- Gives a rubber lip seal a lasting track on an aluminium wrist body, which would wear under it.
- Datum: z along the wrist's axis (mm).
- Aluminium spigot: 134.08 diameter, from a shoulder at z 47 to its end at z 56, where a bearing race begins. The ring must not touch the race.
- Seal: for a 140 shaft, 5 wide, at z 48–53. It is pushed on from the bearing's side.
- Turns at up to 61 rpm, both ways.
- Grease on one side, paint mist on the other; 0 to 40 °C.
- The ring must not creep round on the spigot.
- 300 a year.

The seal fixes the outside at 140 mm and the spigot the inside, so the wall is 3 mm. C45 turned from tube can be hardened, and the track is then plunge-ground, which leaves no spiral marks to pump grease past the lip.

The bore is ground to 134 mm, 0.08 under the spigot, and the ring goes on warm. At 20 °C its hoop stress is at most 0.08 / 134 × 210,000 = 125 MPa. At 0 °C the aluminium shrinks about 0.03 mm more than the steel, and 0.05 mm of grip remains.

It is 8 mm long, from the shoulder to z 55. That covers the seal with 1 to 2 mm beyond each side and stays 1 mm off the bearing. A 1 mm chamfer on the bearing's side leads the lip on.

CAD program (CadQuery, mm):

```python
"""J4 wear ring."""

import cadquery as cq

LEAD = 0.5  # lead-in chamfer
J4_RING = dict(seal=(140, 152, 5), bearing_z=56)
J4_SPIGOT = 134
BEND_Z = 47

inner = cq.selectors.RadiusNthSelector(0)
outer = cq.selectors.RadiusNthSelector(-1)

piece = (
    cq.Workplane("XY", origin=(0, 0, BEND_Z))
    .circle(J4_RING["seal"][0] / 2)
    .circle(J4_SPIGOT / 2)
    .extrude(J4_RING["bearing_z"] - 1 - BEND_Z)
)
piece = piece.faces("<Z").edges(inner).chamfer(LEAD)
piece = piece.faces("<Z").edges(outer).chamfer(0.3)
piece = piece.faces(">Z").edges(outer).chamfer(1)
piece = piece.faces(">Z").edges(inner).chamfer(0.3)

result = piece
```
